- Purpose: keep a pair of angular contact bearings, 12 x 28 x 8 mm each, in their block at the motor end of a ball screw.
- Datum: the screw's axis, at the block's outer face. The outer rings end nominally level with this face; behind them lies a shim, 0.5 mm nominal, chosen at assembly to take up the end play.
- Block: four M4 threads, 10 deep, at ±16 by ±16 mm.
- A lock nut, 21 mm across and 8 long, turns with the screw and starts at the face.
- A coupling, 32 mm across, turns 16 mm out from the face.
- A fixed cover lies 24 mm from the axis on one side.
- Load: screw thrust, 359 N rated and 1,077 N peak, outward through the outer ring.
- Dry and covered; one a machine, 40 a year.

The cap must press on the outer ring and touch nothing that turns. A 24 mm bore does both: it leaves a 2 mm lip over the 28 mm ring and 1.5 mm round the lock nut. The cap is flat, so it presses only on a ring that stands proud: choose the shim to leave the outer ring 0.01 to 0.03 mm above the block's face before the screws are tightened.

At peak thrust the lip carries 1,077 N on π/4 x (28² - 24²) = 163 mm², or 6.6 MPa, and each of the four screws takes 269 N. Aluminium 6061-T6, 6 mm thick, is ample. With 4 mm screw heads on top it reaches 10 mm from the face, short of the coupling.

The outline is a plain 44 mm square, 2 mm clear of the cover. It is milled from both sides, with 4.5 mm clearance holes.

The part in CadQuery (millimetres):

```python
"""X bearing cap."""

import cadquery as cq

CLEARANCE = {3: 3.4, 4: 4.5, 5: 5.5, 6: 6.6, 8: 9}
X_FACE = -22
X_BEARING = (12, 28, 8)
X_CAP = 16
X_CAP_T = 6

cap = (
    cq.Workplane("YZ")
    .rect(-2 * X_FACE, -2 * X_FACE)
    .extrude(X_CAP_T)
    .faces(">X")
    .workplane(origin=(0, 0, 0))
    .hole(X_BEARING[1] - 4)
    .faces(">X")
    .workplane(origin=(0, 0, 0))
    .rect(2 * X_CAP, 2 * X_CAP, forConstruction=True)
    .vertices()
    .hole(CLEARANCE[4])
)

result = cap
```
